- Job: carry a cooling-water valve and a junction box over the motors at a robot's elbow.
- Datum: one of four 9 mm holes in two level ledges, at the ledges' top. x runs forward, y outward, z up.
- The other holes: 55 mm forward, and both again at y -194.
- Ledges: x -25 to 80; y -26 to 12 and y -206 to -168.
- Valve, 2.4 kg, standing on top: M8 threads in its foot at x -180 and -100, y 88.
- Junction box, 2.1 kg, hanging upright with its back at y 142: M6 threads at x -205 and -125, z -36 and -146.
- Shocks: 3 g at an emergency stop.
- Both units are fitted on the bench, and the whole is lifted on.
- 1500 a year.

One sheet with one fold holds both units: a top of 320 x 348 mm for the valve, and a flange turned down 170 mm for the box. Two separate brackets would have to be lined up on the arm.

Both units hang behind the ledges, and so do 2.9 kg of the deck itself. About the ledges' rear end they make 2.4 x 115 + 2.1 x 195 + 2.9 x 107 = 996 kg mm, or 29 N m at 3 g. If the whole 348 mm width shares this, 4 mm of S235 sees 32 MPa; if only the outer half does, 63 MPa. The corner with the box may still shake, and is worth testing.

Only the rear 125 mm of the flange carries the box. The rest is cut back to 28 mm, which saves weight and still stiffens the long edge.

Laser-cut holes of 9 and 6.6 mm take M8 and M6 screws. Those for valve and box go in from below and behind, so they are tightened before the deck is lifted on.

The model, in FreeCAD:

```python
"""Valve deck. The origin lies on the elbow's axis; the brief's datum is at x 225, y 102, z 436, and the axes point the same ways."""

import math
import FreeCAD as App
import Part
from FreeCAD import Vector

X, Y, Z = Vector(1, 0, 0), Vector(0, 1, 0), Vector(0, 0, 1)
CLEAR = {3: 3.4, 4: 4.5, 5: 5.5, 6: 6.6, 8: 9, 10: 11, 12: 13.5, 16: 17.5, 20: 22}
PLATE_SHEET = 4
DECK_TOP = 440


def drill(solid, points, way, d, depth):
    """Holes from points along way."""
    return solid.cut([Part.makeCylinder(d / 2, depth, point, way) for point in points])


def bent(corner, foot, end, thickness, radius, width):
    """Sheet folded once, from foot up to the outer corner (y, z) and back to end; radius is the inner one."""
    y, z = corner
    outer = radius + thickness
    cy, cz = y - outer, z - outer
    diagonal = math.sqrt(0.5)

    def arc(r):
        return Part.Arc(Vector(0, cy + r, cz),
                        Vector(0, cy + r * diagonal, cz + r * diagonal),
                        Vector(0, cy, cz + r)).toShape()

    edges = [
        Part.makeLine(Vector(0, y, foot), Vector(0, y, cz)),
        arc(outer),
        Part.makeLine(Vector(0, cy, z), Vector(0, end, z)),
        Part.makeLine(Vector(0, end, z), Vector(0, end, z - thickness)),
        Part.makeLine(Vector(0, end, z - thickness), Vector(0, cy, z - thickness)),
        arc(radius),
        Part.makeLine(Vector(0, y - thickness, cz), Vector(0, y - thickness, foot)),
        Part.makeLine(Vector(0, y - thickness, foot), Vector(0, y, foot)),
    ]
    return Part.Face(Part.Wire(edges)).extrude(X * width)


PLATE_HOLES = [Vector(x, y, DECK_TOP) for x in (225, 280) for y in (-92, 102)]
JUNCTION_Y = 244
JUNCTION_HOLES = [Vector(x, JUNCTION_Y, z) for x in (20, 100) for z in (290, 400)]
VALVE_AT = Vector(85, 190, DECK_TOP)
VALVE_HOLES = [VALVE_AT + X * (s * 40) for s in (1, -1)]

deck = bent((JUNCTION_Y, DECK_TOP), 270, -104, PLATE_SHEET, PLATE_SHEET, 320)

notch = Part.makeBox(335 - 125, 10, DECK_TOP - 28 - 255, Vector(125, JUNCTION_Y - 10, 255))
notch = notch.makeFillet(8, [e for e in notch.Edges if abs(e.Length - 10) < 1e-6])
deck = deck.cut(notch)

deck = drill(deck, PLATE_HOLES + VALVE_HOLES, -Z, CLEAR[8], PLATE_SHEET)
deck = drill(deck, JUNCTION_HOLES, -Y, CLEAR[6], PLATE_SHEET)

result = deck.removeSplitter()
Part.show(result)
```
